Every lift motor on our drone has a speed controller that hangs under the motor's boom, in the propeller's downwash. This part joins the two.

Take the boom's axis as datum, with the part's middle at zero along it.
- Boom: a round tube, 35 mm in diameter. Two M3 threads open on its underside at ±26 mm.
- Controller: 112 × 50 mm, 240 g, with a flat back that lies level, 31 mm below the boom's axis. Its four 3.4 mm holes are at ±43 mm along and ±17 mm across, through flanges 4 mm thick. Screws are put in from below.

A 3.8 g pull-up loads it with only 9 N, but the motor shakes it at 60 Hz for as long as it hovers. The controller gets hot; rain and sun reach the part. Eight per aircraft: 480 a year.

Heat and endless shaking matter more here than the 9 N, so I want a stiff plastic that keeps its strength when warm: glass-filled PA6, in a black, UV-stabilised grade because of the sun. With 480 identical pieces a year, a simple mould pays.

The part is a box open towards the controller, 104 × 44 mm and 21 mm high, with 2 mm walls. Its roof is hollowed to the boom at 35.2 mm, so it cannot rock. The controller closes the open side.

Four bosses at the controller's holes take 2.9 mm tapping screws over 9 mm. Above that depth they are cored out from the other side, because solid bosses would sink and cool slowly.

Two thickened seats at ±26 mm carry the M3 screws into the boom. Nothing in the part locks these screws: warm plastic creeps under their heads, the motor shakes them, and the controller hides them. Put in dry, they could let the controller work loose unseen, so both go in with medium-strength threadlocker, which a hex key can still undo. A note in the program calls for it.

The side walls have 1 degree of draft, bosses and their holes taper a little less, and every hole lies along the pull, so the mould needs two halves and no slides.

CAD program (build123d, mm):

```python
"""Controller cradle. A moulding that is screwed under the boom; the speed controller is screwed to its four bosses.

z = 0 is the controller's flat back, 31 below the boom's axis, and z points up. Only ESC_Z and the upper edge in CRADLE are heights from that axis.
"""

from build123d import *

CLEAR = {3: 3.4, 4: 4.5, 5: 5.5, 6: 6.6, 8: 8.4}  # ISO 273 clearance holes
BOOM_D = 35
CRADLE_SCREW_X = 26
CRADLE_SEAT = 10.5
ESC_Z = -31
ESC_HOLES = [(x, y) for x in (-43, 43) for y in (-17, 17)]
CRADLE, CRADLE_WALL, BOSS_GRIP = (104, 44, -10), 2, 9  # length, width, upper edge
BASE = (Align.CENTER, Align.CENTER, Align.MIN)


def cradle_body(wall=0):
    length, width, edge = CRADLE
    with BuildPart() as body:
        with BuildSketch():
            RectangleRounded(length - 2 * wall, width - 2 * wall, 4 - wall)
        extrude(amount=edge - ESC_Z - wall, taper=1)
        with Locations((0, 0, -ESC_Z)):
            Cylinder(BOOM_D / 2 + 0.1 + wall, length + 2, rotation=(0, 90, 0), mode=Mode.SUBTRACT)
    return body.part


def cradle_pins():
    """The cavity's pins core each boss from above, and steady the thin pins that meet them."""
    return [Pos(x, y, BOSS_GRIP) * Cone(1.9, 2.1, CRADLE[2] - ESC_Z - BOSS_GRIP + 1, align=BASE) for x, y in ESC_HOLES]


pins = cradle_pins()
with BuildPart() as cradle:
    add(cradle_body())
    add(cradle_body(CRADLE_WALL), mode=Mode.SUBTRACT)
    with Locations(*ESC_HOLES):
        Cone(3.2, 3.5, CRADLE[2] - ESC_Z - 1.5, align=BASE)
        Cone(1.2, 1.1, BOSS_GRIP, align=BASE, mode=Mode.SUBTRACT)
    add(pins, mode=Mode.SUBTRACT)
    with Locations((-CRADLE_SCREW_X, 0, CRADLE_SEAT), (CRADLE_SCREW_X, 0, CRADLE_SEAT)):  # both M3 screws go in with medium-strength threadlocker
        Cone(4, 4.2, CRADLE_WALL, align=BASE)
        Cone(CLEAR[3] / 2 + 0.1, CLEAR[3] / 2, 2 * CRADLE_WALL, align=BASE, mode=Mode.SUBTRACT)

result = cradle.part
```
